A machine builder's finger bolts to this sliding jaw of an air gripper and loads it with up to 154 N along the travel, either way, 30 mm above the finger seat. From the jaw's inner end, its centre line and the guide seat at Z = 0, it rides between two rails with inner edges 13.6 mm apart, from Z 3.5 to 7.3, with walls at Y ±9.7 beneath them; a 6.96 mm roller, reaching up to Z 2.45, moves 10.8 mm toward +Y and must push the jaw 9.9 mm toward +X, passing X 12.85, Y 0 at mid-stroke. The finger needs M4 threads at X 13.5 and 21.5 with 5 mm keys crossing at the first, a fixed cover leaves room up to Z 11.3 over the inner end, and 1,000 jaws a year must last in two-shift use.

The roller and both rails rub or roll on this part, so it is milled from 16MnCr5, case hardened and ground.

The two travels fix the slot's angle: atan(9.9 / 10.8) = 42.5 degrees. The slot is 7 mm wide, for 0.04 mm of roller play, and runs out at both sides so that a wheel can grind right through.

A length of 26 mm spreads the finger's couple: 154 N x 39.7 mm / 26 mm gives 235 N at each end. The 13.5 mm neck and 3.85 mm grooves leave 0.1 mm of play sideways and 0.05 mm in height. At 18.8 mm wide, the lips clear the walls by 0.3 mm.

The top at Z 11 passes under the cover. Crossed grooves 1.1 mm deep take the keys. The M4 threads are only 4.7 mm deep, because the first lies over the slot; its drill point stops 0.85 mm above the slot's roof.

CAD program (FreeCAD, mm):

```python
"""Right jaw."""

import math
import FreeCAD as App
import Part
from FreeCAD import Vector

STROKE = 9.9  # each jaw
M3, M4, M5 = 3, 4, 5
PITCH = {M3: 0.5, M4: 0.7, M5: 0.8}
EDGE = 0.3  # chamfer on edges and lead-ins
DRILL_POINT = 140
RAIL_GAP = 13.6
RAIL_TOP = 7.3
RAIL_T = 3.8
JAW_L, JAW_W, JAW_TOP = 26, 18.8, 11
JAW_GAP, JAW_UNDER, RAIL_PLAY, NECK_PLAY = 0.4, 0.2, 0.05, 0.1
KEY_W, KEY_DEPTH, KEY_START = 5, 1.1, 8.7  # crossed grooves that key a finger
FINGER_X, FINGER_PITCH = 13.5, 8
FINGER_THREAD_DEPTH, FINGER_DRILL_DEPTH = 4.7, 5.8
TRAVEL, CAM_W, CAM_TOP = 10.8, 7, 2.65  # the driver's travel, and a slanted slot that is open at both ends
CAM_ANGLE = math.degrees(math.atan(STROKE / TRAVEL))
NECK_W = RAIL_GAP - NECK_PLAY
GROOVE_W = RAIL_T + RAIL_PLAY
GROOVE_Z = RAIL_TOP - RAIL_T / 2
KEY_FLOOR = JAW_TOP - KEY_DEPTH
DRIVE_PIN_X = 18


def mirrored(half):
    """A closed outline from its half on the positive side of the first coordinate."""
    return half + [(-u, v) for u, v in reversed(half)]


def profile(points, y=0):
    """A face parallel to the XZ plane from its corners (x, z)."""
    corners = [Vector(u, y, v) for u, v in points]
    return Part.Face(Part.makePolygon(corners + corners[:1]))


def drilled(d, depth, finished_d, finished_depth, mouth=0):
    """The room of a blind hole from z = 0 down: drill point, thread or reamed length, chamfered mouth."""
    top = finished_d / 2
    point = d / 2 / math.tan(math.radians(DRILL_POINT / 2))
    rim = [(top + mouth, 0), (top, -mouth)] if mouth else [(top, 0)]
    outline = [(0, 0), *rim, (top, -finished_depth), (d / 2, -finished_depth), (d / 2, -depth), (0, -depth - point)]
    return profile(outline).revolve(Vector(0, 0, 0), Vector(0, 0, 1), 360)


def cam_point(along, across=0):
    """A point (x, y) of the right jaw: along the slanted slot from its middle toward open, and across it toward the outer end."""
    sin, cos = math.sin(math.radians(CAM_ANGLE)), math.cos(math.radians(CAM_ANGLE))
    return DRIVE_PIN_X - (JAW_GAP + STROKE) / 2 - along * sin + across * cos, along * cos + across * sin


finger_hole = drilled(M4 - PITCH[M4], FINGER_DRILL_DEPTH, M4, FINGER_THREAD_DEPTH)

# Block with a groove for each rail
jaw = Part.makeBox(JAW_L, JAW_W, JAW_TOP - JAW_UNDER, Vector(0, -JAW_W / 2, JAW_UNDER))
jaw = jaw.makeChamfer(EDGE, [e for e in jaw.Edges if e.BoundBox.ZMin > JAW_TOP - EDGE])
groove_depth = (JAW_W - NECK_W) / 2
for y in (-JAW_W / 2, NECK_W / 2):
    jaw = jaw.cut(Part.makeBox(JAW_L, groove_depth, GROOVE_W, Vector(0, y, GROOVE_Z - GROOVE_W / 2)))

# Key grooves and M4 threads for a finger
r = KEY_W / 2
a, b = Vector(JAW_L, -r, KEY_FLOOR), Vector(KEY_START, -r, KEY_FLOOR)
c, d = Vector(KEY_START, r, KEY_FLOOR), Vector(JAW_L, r, KEY_FLOOR)
key_outline = Part.Wire([
    Part.LineSegment(a, b).toShape(),
    Part.Arc(b, Vector(KEY_START - r, 0, KEY_FLOOR), c).toShape(),
    Part.LineSegment(c, d).toShape(),
    Part.LineSegment(d, a).toShape(),
])
jaw = jaw.cut(Part.Face(key_outline).extrude(Vector(0, 0, KEY_DEPTH)))
jaw = jaw.cut(Part.makeBox(KEY_W, JAW_W, KEY_DEPTH, Vector(FINGER_X - r, -JAW_W / 2, KEY_FLOOR)))
jaw = jaw.removeSplitter()
for x in (FINGER_X, FINGER_X + FINGER_PITCH):
    jaw = jaw.cut(finger_hole.translated(Vector(x, 0, KEY_FLOOR)))

# Slanted slot for the roller, right through, with a lead-in at its mouth
cam_outline = mirrored([(CAM_W / 2 + EDGE, JAW_UNDER), (CAM_W / 2, JAW_UNDER + EDGE), (CAM_W / 2, CAM_TOP)])
cam_slot = profile(cam_outline, -JAW_L).extrude(Vector(0, 2 * JAW_L, 0))
cam_slot.Placement = App.Placement(Vector(*cam_point(0), 0), App.Rotation(Vector(0, 0, 1), CAM_ANGLE))
jaw = jaw.cut(cam_slot)

result = jaw.removeSplitter()
Part.show(result)
```
